- A raised pad on the outside of a toy robot's left thigh. It gives the leg its shape and hides the end of the hip shaft.
- Datum: hip axis (0, 0), x rearward, y up, heights from the flat floor of the pad's recess; mm.
- Recess corners: (-18.5, -36.5), (-8, -37.5), (0, -28), (6.5, -2), (3.4, 6.5), (-8.5, 5.5), (-18.5, -16), with 0.15 more all round.
- Sockets in its floor, 2.4 diameter and 4.5 deep, at (-11, -30) and (-7, -9).
- The shaft's head, 6.4 diameter, stands at (0, 0) from 0.2 to 1.8 above the floor. It turns against the thigh and must not be touched.
- It goes on once the shaft is in, and is knocked whenever the toy falls.
- 60,000 a year.

The shaft's head needs a hollow over it, so I make a cap instead of a solid block: an ABS moulding 6 mm high with 1.4 mm sides and a 1.5 mm top. Even walls also spare the visible face from sink marks. The hollow is 4.5 mm high, which leaves 2.7 mm over the head, and its nearest side clears the head by about 0.6 mm.

The sides lean by 4.7 degrees and end in a 2.2 mm bevel, so there is no sharp rim to catch a knock. Two pegs of 2.34 mm reach 3 mm into the sockets, with 0.06 mm left for glue. Inside the pad they continue as thicker posts up to the top, which ties them in. Solid posts of 3.4 mm at the floor would be 3.6 mm thick where they meet the 1.5 mm top, and each would leave a sink mark in the face. So mine measure 2.7 mm at the floor, and a hole cores each from the peg's tip up to the underside of the top. It narrows from 1.2 to 1.0 mm, to come off its core pin, and leaves a wall of 0.9 mm at the top and just under 0.6 mm at the peg's tip.

Four shallow grooves, a dimple and a 0.35 mm step decorate the face. All open outward and come straight from the mould.

The model, in FreeCAD:

```python
"""Left thigh pad. Heights here are 9 mm more than the brief's: the recess's floor is at z = PAD_SEAT, and z runs outward."""

import math
import FreeCAD as App
import Part
from FreeCAD import Vector

DRAFT = 1
BORE_DRAFT = 0.6
PEG = 2.4
GLUE_PLAY = 0.06
SCRIBE = (0.7, 0.35)  # only the second is used here: the depth of the step in the face
PAD = [(-18.5, -36, 3), (-8, -37, 3), (0, -28, 6), (6.5, -2, 6), (3.4, 6.5, 3), (-8.5, 5.5, 3), (-18.5, -16, 20)]
PAD_SEAT, PAD_TOP, PAD_PEGS, PAD_VENTS = 9, 15, [(-11, -30), (-7, -9)], (-29, -25, -21, -17)
PAD_DIMPLE, PAD_STEP = ((-5, 0.5), 3), [(-20, -16), (-15.2, -16), (-10.6, -5.5), (-16, -3)]


def slope(degrees):
    return math.tan(math.radians(degrees))


def contour(points, z=0, inset=0):
    """A closed outline through corners (x, y, radius), counter-clockwise, set in by inset."""
    corners, bends = [Vector(p[0], p[1], z) for p in points], []
    for k, corner in enumerate(corners):
        a, b = (corner - corners[k - 1]).normalize(), (corners[(k + 1) % len(corners)] - corner).normalize()
        turn, inward = math.atan2(a.cross(b).z, a.dot(b)), Vector(0, 0, 1).cross(a + b).normalize()
        corner, r = corner + inward * (inset / math.cos(turn / 2)), points[k][2] if len(points[k]) > 2 else 0
        r = r and max(r - math.copysign(1, turn) * inset, 0.2)
        leg = r * abs(math.tan(turn / 2))
        bends.append((corner - a * leg, corner + inward * math.copysign(r / math.cos(turn / 2) - r, turn), corner + b * leg, r))
    edges = []
    for k, (start, middle, end, r) in enumerate(bends):
        if r:
            edges.append(Part.Arc(start, middle, end).toShape())
        following = bends[(k + 1) % len(bends)][0]
        assert (following - end).dot(corners[(k + 1) % len(bends)] - corners[k]) > 0, f"no room for the radii after {points[k]}"
        edges.append(Part.LineSegment(end, following).toShape())
    return Part.Wire(edges)


def prism(points, z0, z1, inset=0, draft=DRAFT, bevel=0):
    """An outline drawn from z0 to z1, narrowing by the draft; bevel chamfers the far edge, and the whole height's lean is then taken below it, so the sides lean more than the draft."""
    lean, way = slope(draft) * abs(z1 - z0), math.copysign(1, z1 - z0)
    levels = [(z0, 0), (z1 - way * bevel, lean), (z1, lean + bevel)] if bevel else [(z0, 0), (z1, lean)]
    return Part.makeLoft([contour(points, z, inset + more) for z, more in levels], True, True)


def cone(a, b, d0, d1=None):
    """A cylinder or cone from point a to point b."""
    a, b = Vector(*a), Vector(*b)
    run = b - a
    if d1 in (None, d0):
        return Part.makeCylinder(d0 / 2, run.Length, a, run)
    return Part.makeCone(d0 / 2, d1 / 2, run.Length, a, run)


def post(at, d, z0, z1, draft=BORE_DRAFT):
    """A boss, peg or core pin that measures d at z0 and widens toward z1 (narrows, if the draft is negative)."""
    return cone((*at, z0), (*at, z1), d, d + 2 * slope(draft) * abs(z1 - z0))


def make_left_thigh_pad():
    pad = prism(PAD, PAD_SEAT, PAD_TOP, draft=3, bevel=2.2)
    pad = pad.cut(prism(PAD, PAD_SEAT - 1, PAD_TOP - 1.5, 1.4, 3, 1.4))
    pegs = [post(at, PEG - GLUE_PLAY, PAD_SEAT - 3, PAD_SEAT, 0) for at in PAD_PEGS]
    bosses = [post(at, PEG + 0.3, PAD_SEAT, PAD_TOP - 1, 1) for at in PAD_PEGS]
    pad = pad.fuse(pegs + bosses).removeSplitter()
    pad = pad.cut([post(at, 1.2, PAD_SEAT - 3, PAD_TOP - 1.5, -BORE_DRAFT) for at in PAD_PEGS])  # cored, the posts leave no sink marks in the face
    pad = pad.cut([prism([(-12.5, y - 1), (-5.5, y + 1), (-5.5, y + 2.3), (-12.5, y + 0.3)], PAD_TOP + 0.1, PAD_TOP - 0.4, draft=10) for y in PAD_VENTS])
    pad = pad.cut(post(*PAD_DIMPLE, PAD_TOP - 0.5, PAD_TOP + 1, 10))
    step = prism(PAD_STEP, PAD_SEAT + 2, PAD_TOP + 1, draft=-3)
    step = step.cut(prism(PAD, PAD_SEAT, PAD_TOP - SCRIBE[1], SCRIBE[1], 3, 2.2))
    return pad.cut(step)


result = make_left_thigh_pad()
Part.show(result)
```
